On a scrubbing deck one gearmotor turns the middle brush directly and two outer brushes by an HTD 8M belt, 20 mm wide; this pulley sits on the motor's 20 mm shaft, which has a 6 x 6 x 25 mm key and a shoulder 36 mm above the pulley's lower face, and it passes on 25 Nm, at most 50 Nm, at 210 rpm. Measured up from that lower face, the belt runs from 13 to 33 mm and a splash guard with a 75 mm hole lies from 6 to 8 mm; the outer pulleys have 40 teeth, turn at the same speed and guide the belt with flanges, and the belt must slide on from below once all three are in place. The brush's carrier is held against the lower face by three M5 screws on a radius of 28 mm, the deck is wet, and 200 are needed a year.

Equal speed means 40 teeth here too. At 200 a year I turn the blank from an aluminium 6061-T6 billet, broach the keyway and mill the grooves.

The toothed land is 100.5 mm across and runs from 12 mm above the lower face to the top. It has no flanges: the outer pulleys guide the belt, and a flange below would stop it from sliding on.

Below the land the pulley narrows to a 72 mm boss. This clears the guard's hole by 1.5 mm all round, and the groove cutter runs out freely over it. The boss also gives the brush carrier a flat face, with three M5 threads 10 mm deep.

The key is the hardest spot. At 50 Nm it presses with 5,000 N on 2.5 x 19 mm, or 105 MPa, which this alloy bears. The groove tips are rounded to 0.8 mm to spare the belt.

The model, in CadQuery:

```python
"""Drive pulley."""

import math
import cadquery as cq

PITCH = {3: 0.5, 4: 0.7, 5: 0.8, 6: 1, 8: 1.25, 10: 1, 20: 1.5, 22: 1, 36: 1.5, 42: 1.5}  # fine from 10 on, for fittings
SHAFT_D = 20
KEY = (6, 6, 25)
PULLEY_H = 36
PULLEY_D = 100.5
PULLEY_TEETH = 40
PULLEY_BOSS, FLANGE_T, LAND = 72, 2, 22
GROOVE_W = 5.2
GROOVE_DEPTH = 3.6
GROOVE_TIP = 0.8
LAND_Z = PULLEY_H - FLANGE_T - LAND
DRIVER_BOLTS = 28


def turned(profile):
    """A profile of (diameter, z) revolved about z."""
    points = [(d / 2, z) for d, z in profile]
    return cq.Workplane("XZ").polyline(points).close().revolve(360, (0, 0, 0), (0, 1, 0))


def blind_threads(r, count, d, depth):
    """Tapped holes of that thread depth, up from the underside, with the tap drill's run-on and point."""
    core, end = d - PITCH[d], depth + 3 * PITCH[d]
    hole = turned([(0, -0.5), (d, -0.5), (d, depth), (core, depth), (core, end), (0, end + 0.3 * core)]).val()
    return cq.Workplane("XY").polarArray(r, 0, 360, count).eachpoint(lambda loc: hole.moved(loc))


def keyed_bore(z0, z1):
    """The bore for a 20 mm shaft, with its DIN 6885 keyway and a lead-in."""
    bore = turned([(0, z0), (SHAFT_D + 1.2, z0), (SHAFT_D + 0.04, z0 + 0.6), (SHAFT_D + 0.04, z1 - 0.6), (SHAFT_D + 1.2, z1), (0, z1)])
    keyway = (
        cq.Workplane("XY", origin=(0, 0, z0))
        .box(SHAFT_D / 2 + 2.8, KEY[0] + 0.04, z1 - z0, centered=(False, True, False))
    )
    return bore.union(keyway)


def pulley_blank():
    """The turned outside of the pulley. It has no flanges, so that the belt slides on."""
    return turned([
        (0, 0), (PULLEY_BOSS - 1, 0), (PULLEY_BOSS, 0.5), (PULLEY_BOSS, LAND_Z),
        (PULLEY_D, LAND_Z), (PULLEY_D, PULLEY_H), (0, PULLEY_H),
    ])


def pulley_grooves():
    """What the HTD 8M grooves take from the rim."""
    return (
        cq.Workplane("XY", origin=(0, 0, LAND_Z))
        .polarArray(PULLEY_D / 2 - GROOVE_DEPTH + GROOVE_W / 2 + 1, 0, 360, PULLEY_TEETH)
        .slot2D(2 + GROOVE_W, GROOVE_W)
        .extrude(PULLEY_H)
    )


def on_rim(edge):
    c = edge.Center()
    return abs(math.hypot(c.x, c.y) - PULLEY_D / 2) < 1e-3


# the teeth's tips are rounded
pulley = (
    pulley_blank()
    .cut(pulley_grooves())
    .edges("|Z")
    .filter(on_rim)
    .fillet(GROOVE_TIP)
)

result = (
    pulley
    .cut(keyed_bore(0, PULLEY_H))
    .cut(blind_threads(DRIVER_BOLTS, 3, 5, 10))
)
```
